We need a guard over the driving camera in the nose of a 110 kg tracked robot. Measure from the camera's axis where it crosses the hull's front face. The camera's collar is 40 mm across and stands 10 mm proud, its lens 7 mm; its cover plate is 210 mm wide and its top edge is 32 mm above the axis. On each side a ledge lies 18 mm above the axis, from 108 to 154 mm out, and runs 32 mm forward. The deck's top is 48 mm up and its front edge is flush with the hull's face. Two clearance holes for M5 go down through the deck to threads in the hull, 90 mm to each side of the axis and 6 mm behind that face.

If the robot drives into a post, the guard takes the full push of the tracks, about 1.2 kN, without loading the camera. The operator needs at least 25° of view upward. Fifty a year, used outdoors.

The push should go into the hull and not through screws. The guard therefore rests on both ledges, and its back face butts against the deck's front edge. An 8 mm lip lies on the deck, where two M5 screws only hold it down.

It is milled from 6061 plate and anodised. The front stands 36 mm ahead of the hull's face, 26 mm beyond the camera. Underneath, an 18 mm deep hollow, 216 mm wide, clears collar and cover plate and leaves a 7 mm front wall. That wall's lower edge is 18 mm above the axis and about 29 mm ahead of the lens, so the view upward is about 31°.

Seen from the front, the upper corners slope down at 45°. Fifteen upright grooves, 2 mm deep, rib the front and leave 5 mm of wall behind them.

The part in CadQuery (millimetres):

```python
"""Brow. The ribbed bumper over the nose camera.
The camera's axis crosses the hull's front face at (0, -490, 222); -y is forward and z is up."""

import cadquery as cq

CLEAR = {3: 3.4, 4: 4.5, 5: 5.5, 6: 6.6, 8: 9, 10: 11}  # ISO 273
CAP_HEAD = {3: 5.5, 4: 7, 5: 8.5, 6: 10, 8: 13, 10: 16}  # ISO 4762
FORE_Z = 270
NOSE_Y = -490
NOSE_T = 12
NOSE_TIP = -522
NOSE_BAY = 108
BROW_SCREWS = [(s * 90, NOSE_Y + NOSE_T / 2) for s in (-1, 1)]

BROW_TOP, BROW_SINK = FORE_Z + 8, 5.5

front = NOSE_TIP - 4
half = [(149.8, 240), (149.8, 246), (117.8, BROW_TOP)]
body = (
    cq.Workplane("XZ", origin=(0, -470, 0))
    .polyline([*half, *((-x, z) for x, z in reversed(half))])
    .close()
    .extrude(-470 - front)
)

corner = (True, False, False)
seat = cq.Workplane("XY").box(300, -460 - NOSE_Y, FORE_Z - 230, centered=corner).translate((0, NOSE_Y, 230))
step = cq.Workplane("XY").box(300, -505 - front, BROW_TOP - 266, centered=corner).translate((0, front, 266))
bay = (
    cq.Workplane("XY")
    .box(2 * NOSE_BAY, -480 - (front + 7), 18, centered=corner)
    .edges("|Z")
    .fillet(6.5)
    .translate((0, front + 7, 240))
)
grooves = (
    cq.Workplane("XZ", origin=(0, front + 2, 244))
    .rarray(14, 1, 15, 1)
    .slot2D(28 + 4.5, 4.5, 90)
    .extrude(2)
)

result = (
    body.cut(seat)
    .cut(step)
    .cut(bay)
    .cut(grooves)
    .faces(">Z")
    .workplane(origin=(0, 0, BROW_TOP))
    .pushPoints(BROW_SCREWS)
    .cboreHole(CLEAR[5], CAP_HEAD[5] + 1, BROW_SINK, 10)
)
```
